This wheel drives or guides the rubber track of a small indoor robot. Axial positions are from the track's mid-plane, positive outward, in mm.

- Track: 17 wide, running on a 43 diameter. Its central lugs are 2.5 high, 5.6 wide, and 3.2 thick at the root, 1.8 at the tip; 20 pass per turn. It must not walk off outward.
- Wheel back: a separate ring that guides the track's inner half. It is cemented on at -3, and has a 9.2 hole for the hub.
- Axle: knurled steel end of 3.5 diameter, with a 0.4 chamfer, from -5.2 to +3.5. It is pressed in and must stop at that depth.
- Body: stands 24 from the axis, beside the wheel.
- Load: 0.9 N m when blocked, with 50 N radial.
- Quantity: 20,000 a year.

With the inner half a separate ring, this half can be moulded in ABS with a mould that simply opens along the axis. It has one flange, 47 mm across and 2 mm above the land, bevelled inside to lead the track in.

Twenty pockets, reaching 2.7 mm below the land with 0.3 mm of play on each side of a lug, open toward the back. The ring keeps about 1.4 mm of material under them, so the windows narrow there. Five spokes of 2.8 mm join it to the hub. Between the bore's floor and the outer face, a plain hub would be solid for 8 mm, over 9 mm across and pierced only by the vent, so it would cool slowly and sink. This end is therefore cored from the outer face, 4.5 mm across and 5.5 mm deep, which leaves walls and a floor of about 2.5 mm.

The hub is 9 mm across. Its 3.46 mm bore is 8.7 mm deep and presses on the knurl for 8 mm, between the lead-in and the axle's chamfer. At 0.9 N m the shear there is 514 N over 88 mm², or 5.8 MPa, which is light for ABS. The bore's floor has the shape of the axle's end and stops the press. A 1.5 mm vent lets the trapped air out.

The model, in build123d:

```python
"""Wheel."""

from math import hypot, radians, tan
from build123d import *

DRAFT = 0.6  # degrees, on the moulded walls; twice that in the windows, none in the axle's bore
SLOPE = tan(radians(DRAFT))
TRACK_OUT = 52.5
TRACK_R = 21.5
WHEEL_R, WHEEL_W, RIM_W = 23.5, 23, 2.7
RIM_LEAD, RIM_LEAD_ANGLE = 1.2, 50  # the bevel inside each flange leads the track in
LUG_H = 2.5
LUG_ROOT = 3.2
LUG_TIP = 1.8
SPROCKET_TEETH, SPROCKET_W, LUG_PLAY = 20, 6, 0.3
SPOKES, SPOKE_W, WINDOW_R, HUB_R, VENT_D = 5, 2.8, 19, 4.5, 1.5
CORE_D, CORE_L = 4.5, 5.5  # in the hub's outer end, which would sink if it were solid
HUB_IN = 47.3
RING_R = 17.4
SEAT_D = 3.5
AXLE_OUT = 56
AXLE_CHAMFER = 0.4
PRESS = 0.04
LEAD_IN = 0.3


def at(z):
    return Plane.XY.offset(z)


def discs(places, d, z=0):
    with BuildSketch(at(z)) as sketch:
        with Locations(*places):
            Circle(d / 2)
    return sketch.sketch


def windows():
    """The five openings between the spokes, through the whole wheel."""
    face, land = WHEEL_W / 2, SPROCKET_W / 2
    with BuildPart() as room:
        with BuildSketch(at(face)) as sketch:
            Circle(WINDOW_R)
            Circle(HUB_R + 0.2, mode=Mode.SUBTRACT)
            with PolarLocations(WHEEL_R / 2, SPOKES):
                Rectangle(WHEEL_R, SPOKE_W, mode=Mode.SUBTRACT)
            fillet(sketch.vertices().filter_by(lambda v: hypot(v.X, v.Y) > WINDOW_R / 2), 2.2)
            fillet(sketch.vertices().filter_by(lambda v: hypot(v.X, v.Y) < WINDOW_R / 2), 1.2)
        extrude(amount=-face - land, taper=2 * DRAFT)
        with BuildSketch(Plane.XZ):
            Polygon((RING_R - 2 * SPROCKET_W * SLOPE, -land), (WHEEL_R, -land), (WHEEL_R, face - 1), (WINDOW_R + 0.2, face - 1), (RING_R, land), align=None)
        revolve(axis=Axis.Z, mode=Mode.SUBTRACT)
    return room.part


face, land, hub_end, floor = WHEEL_W / 2, SPROCKET_W / 2, HUB_IN - TRACK_OUT, AXLE_OUT - TRACK_OUT
crest = face - RIM_W + RIM_LEAD
with BuildPart() as wheel:
    extrude(discs([(0, 0)], 2 * WHEEL_R, crest), face - crest, taper=DRAFT)
    fillet(wheel.edges().sort_by(Axis.Z)[-1], 0.6)
    extrude(discs([(0, 0)], 2 * WHEEL_R, crest), -RIM_LEAD, taper=RIM_LEAD_ANGLE)
    extrude(discs([(0, 0)], 2 * TRACK_R, face - RIM_W), land + RIM_W - face, taper=DRAFT)
    # toothed ring for the track's lugs
    with BuildSketch(at(land)):
        Circle(TRACK_R - 0.2)
        depth, mouth, bottom = LUG_H + 0.2, LUG_ROOT / 2 + LUG_PLAY, LUG_TIP / 2 + LUG_PLAY
        with PolarLocations(TRACK_R, SPROCKET_TEETH):
            Polygon((0, -mouth), (0, mouth), (-depth, bottom), (-depth, -bottom), align=None, mode=Mode.SUBTRACT)
    extrude(amount=-SPROCKET_W, taper=DRAFT)
    add(windows(), mode=Mode.SUBTRACT)
    fillet(wheel.faces().sort_by(Axis.Z)[-1].inner_wires().edges(), 0.4)
    # hub: the floor of its bore has the shape of the axle's end, and stops the press
    extrude(discs([(0, 0)], 2 * HUB_R, -land), hub_end + land, taper=DRAFT)
    with BuildSketch(Plane.XZ):
        r, seat = (SEAT_D - PRESS) / 2, AXLE_CHAMFER - PRESS / 2
        Polygon((0, hub_end), (r + LEAD_IN, hub_end), (r, hub_end + LEAD_IN), (r, floor - seat), (r - seat, floor), (0, floor), align=None)
    revolve(axis=Axis.Z, mode=Mode.SUBTRACT)
    # core in the hub's outer end, and the vent from its floor to the bore
    extrude(discs([(0, 0)], CORE_D, face), -CORE_L, taper=DRAFT, mode=Mode.SUBTRACT)
    extrude(discs([(0, 0)], VENT_D, face - CORE_L), floor + CORE_L - face, taper=DRAFT, mode=Mode.SUBTRACT)

result = wheel.part
```
